Four drawers side by side hold test cards in a laboratory cabinet. Each needs a visible front that matches the cabinet's face.

Datum: deck surface (z = 0), the drawer's centre line, and the front face of its sheet tray (y = 0).

- The tray's front is 1.5 mm steel with screw holes at x = ±85, z = 42 and 68. Screws come from inside.
- The cabinet's face lies 24 mm in front of the tray.
- Drawers repeat every 222.5 mm. A strip below ends at z = 4, and a door above begins at z = 103. As the door opens, the lower corners of its side bars swing down to z = 98.3, 12 mm in front of the tray; they reach 1.5 mm over the ends of the outer drawers' fronts.
- A magnet locks the drawer with 200 N; people will tug at it before it is released. On release a pin pushes the drawer out with 20 N, so the front has no handle.

The surface is wiped with disinfectant and seen from all sides when open. Annual quantity: 1,000.

A thousand a year of a visible, rounded shell justifies an injection mould. The front is an ABS box, open at the back, 220 x 90.5 x 24 mm. It leaves 2.5 mm to the next drawer, 3 mm to the strip and 5.5 mm to the shut door. As the door opens, its side bars pass the top of the outer fronts with at least 1 mm to spare. A square-cornered front that rose 1 mm higher, to z = 98.5, would leave them only 0.02 mm, and be scraped.

Walls are 2.5 mm, but for a groove round each boss, with 1° of draft toward the face. Round the face, outer edges are rounded 3.5 mm and inner corners 1.25 mm, so that the plastic flows and cools evenly. The four edges that run from the face's corners back to the tray have radii of 1.5 mm inside and 4 mm outside. Left sharp, they would be 3.5 mm thick across the corner, 40% more than the wall. They are a little rounder than the face's edges, so that these run smoothly round them.

Four bosses run from the face to the tray and take 3.5 mm tapping screws. Each is cored right down to the inside of the face; a solid root there would sink and show. Coring alone wouldn't prevent sink marks: the boss's wall is 2.65 mm thick at its root, where 60% of the face's 2.5 mm, or 1.5 mm, is the usual limit. So the inside of the face has a groove 2 mm wide and 0.8 mm deep round each boss, broken only by the ribs, which takes plastic away from the root. Faint marks may remain, and a fine texture on the face hides them. The sides stay smooth: with 1° of draft, a texture there would drag in the mould.

There is nothing to hold at mid-height, so a tug comes at an edge. The lower edge is the worst: 200 N there puts 200 x (68 - 7) / (68 - 42) = 469 N on the lower two screws, or 235 N on each. Over about 9 mm of full thread in a 2.9 mm hole that is 2.9 MPa in the plastic. ABS shears at 20 MPa or more, so the threads hold. The face alone would not: taken as a round plate clamped at the end wall, 22.5 mm from the boss's middle, it would be bent to about 49 MPa at the boss, and to about 105 MPa where the groove leaves 1.7 mm. ABS yields at about 40 MPa. So each upper boss is joined to the lower one by a rib, 1.5 mm thick above its bevelled root and 19 mm high, that runs on to the bottom and top walls. Each rib takes 200 x (42 - 7) / 2 = 3,500 Nmm, at about 26 MPa.

The part in CadQuery (millimetres):

```python
"""Card front."""

import math
import cadquery as cq

BACK = (0, 1, 0)
FORE = (0, -1, 0)
DEPTH = 700
FRONT = -DEPTH / 2
FRAME_FRONT = -326
OPENING = 445  # half the width of windows, key strips and the row of card drawers
WALL, FRONT_DEEP, DRAFT = 2.5, FRAME_FRONT - FRONT, math.tan(math.radians(1))
COVE, BOSS_ROOT = WALL / 2, 0.6  # a moulding's inside corners, the roots of its bosses and ribs
CORNER = 1.5  # inside radius of the edges that run back from the face's corners; more than COVE, so that the face's edges run round them
GROOVE, RIB = (2, 0.8), (1.5, 19)  # round each boss, inside the face: width and depth; through each pair of bosses: thickness and height
CARD_PITCH = OPENING / 2
DRAWERS = {  # front: width, z from and to; the front's bosses
    "Card": dict(front=(CARD_PITCH - 2.5, 7, 97.5), bosses=(85, (42, 68))),
}


def peg(d, points, way, length):
    """A round boss or cored hole that narrows by the mould's draft along the way."""
    cone = cq.Solid.makeCone(d / 2, d / 2 - length * DRAFT, length, cq.Vector(0, 0, 0), cq.Vector(*way))
    return cq.Workplane("XY").pushPoints(points).eachpoint(lambda loc: cone.moved(loc), True)


def moulded_front(width, low, high, face_round, bosses):
    """A shell that is open at y = 0 and drawn off toward -y, with a boss for each of the screws, and a rib through each upright pair of bosses."""
    front = front_body(width, low, high, face_round, 0).cut(front_body(width, low, high, face_round, WALL))

    x, heights = bosses
    mouths = [(a, z) for a in (-x, x) for z in heights]
    inside, bevel, (wide, sunk), (thick, tall) = WALL - FRONT_DEEP, BOSS_ROOT / 2, GROOVE, RIB

    # the boss leaves a groove of this
    front = front.cut(peg(7.5 + 2 * wide, [(a, inside, z) for a, z in mouths], FORE, sunk))
    front = front.union(peg(7.5, [(a, 1 - FRONT_DEEP, z) for a, z in mouths], BACK, FRONT_DEEP - 1))
    front = (
        front.edges("%CIRCLE")
        .filter(lambda e: abs(e.Center().y - (inside - sunk)) < 0.01 and e.radius() < 7.5 / 2)
        .fillet(BOSS_ROOT)
    )

    flank = [(thick / 2 + bevel + 1, inside - 1), (thick / 2, inside + bevel), (thick / 2 - tall * DRAFT, inside + tall)]
    outline = flank + [(-u, v) for u, v in flank[::-1]]
    for a in (-x, x):
        # the rib ends within the lower and upper walls
        rib = cq.Workplane("XY", origin=(a, 0, low + 2)).polyline(outline).close().extrude(high - low - 4)
        front = front.union(rib)

    return front.cut(peg(2.9, [(a, 0, z) for a, z in mouths], FORE, FRONT_DEEP - WALL))


def front_body(width, low, high, face_round, wall):
    """The shell's outside, or its inside one wall further in."""
    w, l, deep = width - 2 * wall, high - low - 2 * wall, FRONT_DEEP - wall
    radius, less = CORNER + WALL - wall, deep * DRAFT
    mouth = cq.Sketch().rect(w, l).vertices().fillet(radius).reset()
    face = cq.Sketch().rect(w - 2 * less, l - 2 * less).vertices().fillet(radius).reset()
    return (
        cq.Workplane("XZ", origin=(0, 0, (low + high) / 2))
        .placeSketch(mouth, face.moved(cq.Location(cq.Vector(0, 0, deep))))
        .loft(ruled=True)
        .faces("<Y")
        .edges()
        .fillet(max(face_round - wall, COVE))
    )


result = moulded_front(*DRAWERS["Card"]["front"], 3.5, DRAWERS["Card"]["bosses"])  # the face is finely textured, the sides are smooth
```
